A plug-in module slides into a cage from the front and must lose 3.5 W through its top, 100 times over, without a pad or grease. Design the sink that does it. Datum: cage mouth (x), roof top (z), centre plane (y), in mm.

- The roof, 0.25 thick, has a window 14 wide from x 15.5 to 48.
- The module's top lies at z −0.55, or −0.25 when levered up.
- Two spring bars, 2 wide, cross at x 24.6 and 40.6. Their flat middles sit at z 0.55 when free and should be bent up 0.25 with the port empty. They can shift 0.2 lengthways.
- Four light pipes, 2.1 wide, run at y ±2.075 and ±6.225, undersides at z 3.4, falling ahead of x 15 to 2.1 at x 11.6. They spread behind x 58.3.
- Air at 40 °C and 1.5 to 3 m/s comes from the front; the module must stay below 70 °C.
- Top at z 7.8 at most, lifted; mass under 8 g.
- 200,000 a year.

The sink has to follow the module's height, so its boss hangs 0.85 mm through the window, 0.3 mm into the module's way. A 30° ramp at the front lets the module lift it.

At about 2.0 cm³, copper would weigh 18 g; aluminium 6063 weighs 5.4 g. The profile is extruded with five fin columns at 4.15 mm pitch, which leaves 2.55 mm channels for the light pipes. Cross-cuts make 15 rows of pins and put about 2,300 mm² in the air. At an assumed 70 W/m²K that is a 22 K rise, which puts the sink at 62 °C and leaves 8 K for the dry joint. Over the boss's 420 mm² of contact, an air gap of 0.027 mm on average would use that up. So the limit of 70 °C isn't proven yet: the module must be measured at 1.5 m/s before the sink is released. The boss is milled flat and the whole anodised black.

At two places the rows stand 3 mm apart for the bars, whose seats are 2.2 mm wide with their floors 0.8 mm above the rim. Seat and bar play let the sink move 0.3 mm forward. The ramp starts 0.4 mm behind the window's edge, so a departing module can't pull it on to that edge.

The part in FreeCAD (millimetres):

```python
"""Heat sink. The origin is at its front end, 13.1 behind the cage mouth, on the centre plane and level with the rim that rests on the roof."""

from math import radians, tan
import FreeCAD as App
import Part
from FreeCAD import Vector

STOP_X = 48
WINDOW_X, WINDOW_W = 15.5, 14  # for the sink's boss
SINK_X, SINK_W, SINK_H, BASE_H, NOSE_CHAMFER = 13.1, 18.2, 5.3, 1.5, 0.4
FIN_L, FIN_W, FIN_GAP, FIN_GROUPS, FIN_COLUMNS, BAR_SLOT_W = 1, 1.6, 2, (4, 5, 6), 5, 3
BOSS_H = 0.85
BOSS_PLAY = 0.15
BOSS_R = 0.2
RAMP_H = 0.6
RAMP_ANGLE = 30
BAR_SEAT, BAR_SEAT_W, RAMP_GAP = 0.8, 2.2, 0.4  # the clip's bars hold the sink back before its ramp can climb the window's edge
COLUMN_PITCH = (SINK_W - FIN_W) / (FIN_COLUMNS - 1)
FIN_X = [(FIN_L + FIN_GAP) * (sum(FIN_GROUPS[:g]) + k) + g * (BAR_SLOT_W - FIN_GAP) for g, n in enumerate(FIN_GROUPS) for k in range(n)]
SINK_L = FIN_X[-1] + FIN_L
BAR_X = [(a + FIN_L + b) / 2 for a, b in zip(FIN_X, FIN_X[1:]) if b - a - FIN_L == BAR_SLOT_W]
BOSS_FROM, BOSS_TO, BOSS_W = WINDOW_X + RAMP_GAP - SINK_X, STOP_X - BOSS_R - SINK_X, WINDOW_W - 2 * BOSS_PLAY

slope = tan(radians(RAMP_ANGLE))


def extrude_profile(points, width):
    """Extrude a closed XZ profile to the given width, centred on y = 0."""
    outline = [Vector(x, -width / 2, z) for x, z in points]
    return Part.Face(Part.makePolygon(outline + outline[:1])).extrude(Vector(0, width, 0))


base = extrude_profile(
    [(NOSE_CHAMFER / slope, 0), (SINK_L, 0), (SINK_L, BASE_H), (0, BASE_H), (0, NOSE_CHAMFER)],
    SINK_W,
)

# The boss, with the ramp by which the module lifts the sink
boss = extrude_profile(
    [(BOSS_FROM, 0), (BOSS_FROM, RAMP_H - BOSS_H), (BOSS_FROM + RAMP_H / slope, -BOSS_H),
     (BOSS_TO, -BOSS_H), (BOSS_TO, 0)],
    BOSS_W,
)

fins = [
    Part.makeBox(FIN_L, FIN_W, SINK_H - BASE_H,
                 Vector(x, (column - (FIN_COLUMNS - 1) / 2) * COLUMN_PITCH - FIN_W / 2, BASE_H))
    for x in FIN_X for column in range(FIN_COLUMNS)
]

bar_seats = [
    Part.makeBox(BAR_SEAT_W, 2 * SINK_W, SINK_H, Vector(x - BAR_SEAT_W / 2, -SINK_W, BAR_SEAT))
    for x in BAR_X
]

# The fillets are at the roots of the boss's ends
body = base.fuse(boss).removeSplitter()
root_box = App.BoundBox(BOSS_FROM - 0.01, -0.01, -0.01, BOSS_TO + 0.01, 0.01, 0.01)
roots = [edge for edge in body.Edges if root_box.isInside(edge.CenterOfMass)]
body = body.makeFillet(BOSS_R, roots)

result = body.multiFuse(fins).cut(Part.makeCompound(bar_seats)).removeSplitter()
Part.show(result)
```
